This beam spans a router's gantry, and the cutting head runs along it. 120 a year.

Datum: lower front edge, middle of the length.
- It rests on two supports that begin 790 mm from the middle. Each has four M8 screws from below, at 840 and 915 mm, 28 and 92 mm behind the front. The support at the + end also has two 6 mm dowels that stand 8 mm proud, at 877 mm, 28 and 92 mm behind the front.
- Size 25 rails, 1,880 mm long, M6 at 60 mm pitch: one on the front, centred 30 mm up; one on top, centred 26 mm back, on a seat 140 mm up.
- Rack 20 x 20, 1,885 mm long, on top, its back 90 mm behind the front, M6 at 200 mm, 98.5 mm behind the front.
- Stops on the front at -750 and 855 mm, with M6 screws 70 and 110 mm up. Cable tray on the rear, five M5 at 380 mm pitch from -855 mm, 114 mm up.
- Home switch M12 x 1 through the front wall, at -705 mm, 110 mm up.
- Leads must pass from one support to the other.
- Head: 64 kg, its centre of mass about 70 mm and its tool 196 mm before the front. Cutting force: 300 N sideways, 300 mm below the beam's middle.
- Each may move the tool by 0.1 mm at most.

Bending and twist both count, so the beam is a closed box, 120 x 140 mm with 12 mm walls. Over the free 1,580 mm the head's 630 N sags it 0.05 mm. This weight hangs 130 mm before the beam's middle, and its twist moves the tool 0.02 mm down and 0.02 mm back: 0.07 mm in all. The 300 N bends it sideways by 0.03 mm, and its twist adds 0.02 mm at the tool.

The 12 mm wall also gives M6 screws two diameters of thread and M8 one and a half. Leads run through the hollow, in and out by a 28 mm hole over each support.

At 227 m and 3.6 t a year an extrusion in 6063 is worth its die. It comes with three raised lands. These are milled to flat seats that leave shoulders 3 mm high, against which both rails and the rack are pushed, so all three run parallel. The inner corners are filled, so that covers can be screwed to the ends. Length: 1,890 mm, 5 mm more than the rack.

The model, in build123d:

```python
"""Beam."""

import math
from typing import NamedTuple
from build123d import *

PAD_Y = 680
SHOULDER_H, SHOULDER_W = 3, 6  # machined shoulders that rails and racks are pushed against


class Guide(NamedTuple):
    """Catalogue sizes of a profile rail and its block."""

    width: float
    height: float
    waist: float
    screw: float
    hole: float
    sink: float
    sink_depth: float
    top: float
    gap: float
    block_w: float
    block_l: float
    steel_l: float
    along: float
    across: float
    tap_depth: float


GUIDE_25 = Guide(23, 22, 16.6, 6, 7, 11, 9, 40, 5.5, 48, 84, 58, 35, 35, 8)
RAIL_PITCH = 60
MODULE = 1.5
PINION_TEETH = 24
TOOTH_PITCH, PINION_R = math.pi * MODULE, MODULE * PINION_TEETH / 2
RACK_SIDE, RACK_HOLE_Y, RACK_SCREW_PITCH = 20, 10, 200
Y_RACK_TEETH = 400
CAP_T = 20
COVER_T = 2
STOP_T = 20
BUFFER_L = 20
SWITCH_M = 12
SWITCH_GAP, SWITCH_EARLY = 3, 15  # a home switch looks across the travel at a face that passes it, and trips this far before the buffer is touched
BEAM_L = 1890
BEAM_W = 120
BEAM_H = 140
BEAM_WALL = 12
BEAM_BOSS = 24
BEAM_END_T = 5
HEAD_Y = -550
Y_RANGE = (-160, 1365)
Y_RAIL_L = 1880
LOW_RAIL_Z = 30
TOP_RAIL_X = -26
Y_PINION_AT = (-126.5, -28)  # x, y
Y_STOP_L = 32
Y_BUFFER_Z = 90
Y_SWITCH_Z = 110
Y_TRAY_Z = 90
Y_TRAY_Y = (-890, 700)
PLATE_T = 20
CARRIAGE_X = (GUIDE_25.top, GUIDE_25.top + PLATE_T)
PITCH = {3: 0.5, 4: 0.7, 5: 0.8, 6: 1, 8: 1.25, 10: 1.5, 12: 1.75, 20: 2.5}
DOWEL_D = 6
DOWEL_DEPTH = 9
DOWEL_SLIP = 0.02
DOWEL_SLOT_SLIP, DOWEL_SLOT_TRAVEL = 0.04, 2  # the room of a dowel across its slot and along it
CAP = "ISO4762"
BUTTON = "ISO7380"
SUNK = "ISO10642"
DRILL_POINT = 118
LEAD_IN = 0.5
MILLED_D = 20
EX, EY, EZ = Vector(1, 0, 0), Vector(0, 1, 0), Vector(0, 0, 1)
CUT = Mode.SUBTRACT
BOTH = (-1, 1)


def facing(point, way):
    """A place at the point whose z axis runs along the way."""
    return Location(Plane(origin=point, z_dir=way))


def point_in(place, point=(0, 0, 0)):
    return (place * Pos(point)).position


def way_in(place, way=EZ):
    return point_in(place, way) - place.position


def about(size, middle=0):
    return middle - size / 2, middle + size / 2


def row(count, pitch, middle=0):
    return [middle + (k - (count - 1) / 2) * pitch for k in range(count)]


def grid(xs, ys, zs):
    """Every point that the lists (or single numbers) give."""
    xs, ys, zs = (v if isinstance(v, (list, tuple)) else [v] for v in (xs, ys, zs))
    return [Vector(x, y, z) for x in xs for y in ys for z in zs]


def block(xs, ys, zs, mode=Mode.ADD):
    with Locations((min(xs), min(ys), min(zs))):
        Box(*(abs(b - a) for a, b in (xs, ys, zs)), align=Align.MIN, mode=mode)


def turn(profile, place=Location(), mode=Mode.ADD):
    """Revolves a list of (radius, z) about the z axis of the place."""
    with BuildSketch(Plane(place * Location(Plane.XZ))) as half:
        Polygon(*profile, align=None)
    revolve(half.sketch, Axis.Z.located(place), mode=mode)


class Screws(NamedTuple):
    """Equal screws: the points under their heads, and the way that their shanks run."""

    norm: str
    m: float
    length: float
    seats: list
    way: Vector

    def moved(self, place):
        return self._replace(seats=[point_in(place, seat) for seat in self.seats], way=way_in(place, self.way))

    def where(self, test):
        return self._replace(seats=[seat for seat in self.seats if test(seat)])

    def on_side(self, side):
        return self._replace(seats=[Vector(seat.X, side * seat.Y, seat.Z) for seat in self.seats])

    def places(self):
        return [facing(seat, -self.way) for seat in self.seats]


class Dowels(NamedTuple):
    """Equal dowels: the points where they cross a joint, and the way from the piece that they are pressed into to the one that slips over them."""

    points: list
    way: Vector

    def moved(self, place):
        return Dowels([point_in(place, point) for point in self.points], way_in(place, self.way))

    def pressed(self):
        return Holes(self.points, -self.way, DOWEL_D, DOWEL_DEPTH, False, reamed=True)

    def slipped(self, wall=0):
        return Holes(self.points, self.way, DOWEL_D + DOWEL_SLIP, wall or DOWEL_DEPTH, bool(wall), reamed=True)

    def hole_and_slot(self):
        """For a pair that stands far apart: a hole locates the piece on the first, and a slot along their line clocks it on the second."""
        first, second = self.points
        return Dowels([first], self.way).slipped(), Slots([second], self.way, (second - first).normalized(), DOWEL_SLOT_TRAVEL, DOWEL_D + DOWEL_SLOT_SLIP, DOWEL_DEPTH, fitted=True)


class Holes(NamedTuple):
    """Equal holes: their mouths, the way into the piece, and how they are finished."""

    mouths: list
    way: Vector
    d: float
    depth: float
    through: bool = True
    tap: float = 0
    tap_depth: float = 0
    sink: float = 0
    sink_depth: float = 0
    cone: float = 0
    reamed: bool = False


class Slots(NamedTuple):
    """Equal slots: the middles of their mouths, the way into the piece, the way that they run, and the distance between their end centres. Fitted ones have finished flanks and a lead-in."""

    mouths: list
    way: Vector
    along: Vector
    length: float
    w: float
    depth: float
    through: bool = False
    fitted: bool = False


def tapped(screws, grip, wall=0):
    """Tapped holes that begin grip below the heads: through a wall, or blind with room under the tips."""
    return threads([seat + screws.way * grip for seat in screws.seats], screws.way, screws.m, wall or math.ceil(screws.length - grip + 2 * PITCH[screws.m]), bool(wall))


def threads(mouths, way, m, length, through=False, pitch=0):
    pitch = pitch or PITCH[m]
    return Holes(mouths, way, round(m - pitch, 2), length if through else length + math.ceil(2 * pitch), through, m, length)


def drill(*sets):
    """Cuts sets of holes; threads are plain, at their major diameter."""
    for holes in sets:
        r, tip = holes.d / 2, 0 if holes.through or holes.d >= MILLED_D else holes.d / 2 / math.tan(math.radians(DRILL_POINT / 2))
        if holes.tap:
            wall = [(holes.tap / 2, 0), (holes.tap / 2, holes.tap_depth)] + [(r, holes.tap_depth), (r, holes.depth)] * (not holes.through)
        elif holes.sink:
            wall = [(holes.sink / 2, 0), (holes.sink / 2, holes.sink_depth), (r, holes.sink_depth), (r, holes.depth)]
        elif holes.cone:
            wall = [(holes.cone / 2, 0), (r, holes.cone / 2 - r), (r, holes.depth)]
        elif holes.reamed:
            wall = [(r + LEAD_IN, 0), (r, LEAD_IN)] + ([(r, holes.depth - LEAD_IN), (r + LEAD_IN, holes.depth)] if holes.through and holes.depth > 10 * LEAD_IN else [(r, holes.depth)])
        else:
            wall = [(r, 0), (r, holes.depth)]
        with BuildPart() as cutter:
            turn([(0, 0), *wall, (0, holes.depth + tip)])
        with Locations(*[facing(mouth, holes.way) for mouth in holes.mouths]):
            add(cutter.part, mode=CUT)


WORLD = Location()


def rail_screws(guide, rail_l, length):
    return Screws(CAP, guide.screw, length, grid(row(int((rail_l - 16) // RAIL_PITCH) + 1, RAIL_PITCH), 0, guide.height - guide.sink_depth), -EZ)


ACROSS = Rot(0, 0, -90)  # turns the rack along the beam, its teeth to the rear


def rack_screws(teeth):
    return Screws(SUNK, 6, 35, grid(row(round(teeth * TOOTH_PITCH / RACK_SCREW_PITCH) + 1, RACK_SCREW_PITCH), RACK_HOLE_Y, RACK_SIDE), -EZ)


CROSSWISE = Rot(0, 0, 90)
Y_RACK_PLACE = Pos(Y_PINION_AT[0] + PINION_R, 0, BEAM_H) * ACROSS
beam_screws = Screws(CAP, 8, 35, grid(about(64, -BEAM_W / 2), [PAD_Y + y for y in (160, 235)], -CAP_T), EZ)
beam_dowels = Dowels(grid(about(64, -BEAM_W / 2), PAD_Y + 197, 0), EZ)  # on the +y support only; the other support follows the rail that it runs on before it is tightened
BEAM_LEAD_AT, BEAM_LEAD_D = Vector(-BEAM_W / 2, PAD_Y + 197, 0), 28  # where the leads enter the hollow beam
Y_RAILS = [Location(Plane(origin=(0, 0, LOW_RAIL_Z), x_dir=EY, z_dir=EX)), Pos(TOP_RAIL_X, 0, BEAM_H) * CROSSWISE]
y_rail_screws = [rail_screws(GUIDE_25, Y_RAIL_L, 25).moved(place) for place in Y_RAILS]
beam_end_screws = Screws(BUTTON, 6, 16, grid(about(BEAM_W - BEAM_BOSS, -BEAM_W / 2), BEAM_L / 2 + BEAM_END_T, about(BEAM_H - BEAM_BOSS, BEAM_H / 2)), -EY)
BEAM_ENDS = [Pos(-BEAM_W, 0, 0) * Rot(0, 0, 180), WORLD]
y_stop_screws = Screws(CAP, 6, 35, grid(Y_STOP_L - 10, 0, about(40, Y_BUFFER_Z)), -EX)
Y_STOPS = [Pos(0, HEAD_Y + Y_RANGE[end > 0] + end * (STOP_T + BUFFER_L), 0) for end in BOTH]
y_tray_screws = Screws(BUTTON, 5, 12, grid(-BEAM_W - COVER_T, row(5, 380, sum(Y_TRAY_Y) / 2), Y_TRAY_Z + 24), EX)
Y_SWITCH = facing((CARRIAGE_X[0] - Y_STOP_L - SWITCH_GAP, HEAD_Y + Y_RANGE[0] - STOP_T / 2 + SWITCH_EARLY, Y_SWITCH_Z), EX)  # it stands in the beam's wall, and a block on the head passes it
LOW_SHOULDER, TOP_SHOULDER, RACK_SHOULDER = LOW_RAIL_Z - GUIDE_25.width / 2, TOP_RAIL_X - GUIDE_25.width / 2, Y_RACK_PLACE.position.X + RACK_SIDE - MODULE
BEAM_SECTION = [(-BEAM_W, 0), (0, 0), (0, BEAM_H), (-BEAM_W, BEAM_H)]
BEAM_GUSSET = 2 * (BEAM_BOSS - BEAM_WALL) - 6  # the corners are filled for the end screws
BEAM_HOLLOW = [(-BEAM_W / 2 + sx * (BEAM_W / 2 - BEAM_WALL - a), BEAM_H / 2 + sz * (BEAM_H / 2 - BEAM_WALL - b))
               for sx, sz in ((-1, -1), (1, -1), (1, 1), (-1, 1)) for a, b in [(0, BEAM_GUSSET / 2), (BEAM_GUSSET / 2, 0)][::sx * sz]]
BEAM_HOLES = (
    *(tapped(screws, 13, BEAM_WALL) for screws in y_rail_screws),
    tapped(rack_screws(Y_RACK_TEETH).moved(Y_RACK_PLACE), RACK_SIDE, BEAM_WALL + 4),
    *(tapped(beam_screws.on_side(side), CAP_T, BEAM_WALL) for side in BOTH),
    *(tapped(beam_end_screws.moved(end), BEAM_END_T) for end in BEAM_ENDS),
    *(tapped(y_stop_screws.moved(place), Y_STOP_L - 10, BEAM_WALL) for place in Y_STOPS),
    tapped(y_tray_screws, COVER_T, BEAM_WALL),
    Holes(grid(BEAM_LEAD_AT.X, about(2 * BEAM_LEAD_AT.Y), 0), EZ, BEAM_LEAD_D, BEAM_WALL),
    threads([Vector(0, Y_SWITCH.position.Y, Y_SWITCH_Z)], -EX, SWITCH_M, BEAM_WALL, True, 1), beam_dowels.slipped())

with BuildPart() as beam:
    with BuildSketch(Plane.XZ):
        Polygon(*BEAM_SECTION, align=None)
        Polygon(*BEAM_HOLLOW, align=None, mode=CUT)
    extrude(amount=BEAM_L / 2, both=True)
    block((0, SHOULDER_H), about(BEAM_L), (LOW_SHOULDER - SHOULDER_W, LOW_SHOULDER))  # what milling the seats leaves of the extrusion's three lands
    for xs in ((TOP_SHOULDER - SHOULDER_W, TOP_SHOULDER), (RACK_SHOULDER, RACK_SHOULDER + SHOULDER_W)):
        block(xs, about(BEAM_L), (BEAM_H, BEAM_H + SHOULDER_H))
    drill(*BEAM_HOLES)

result = beam.part
```
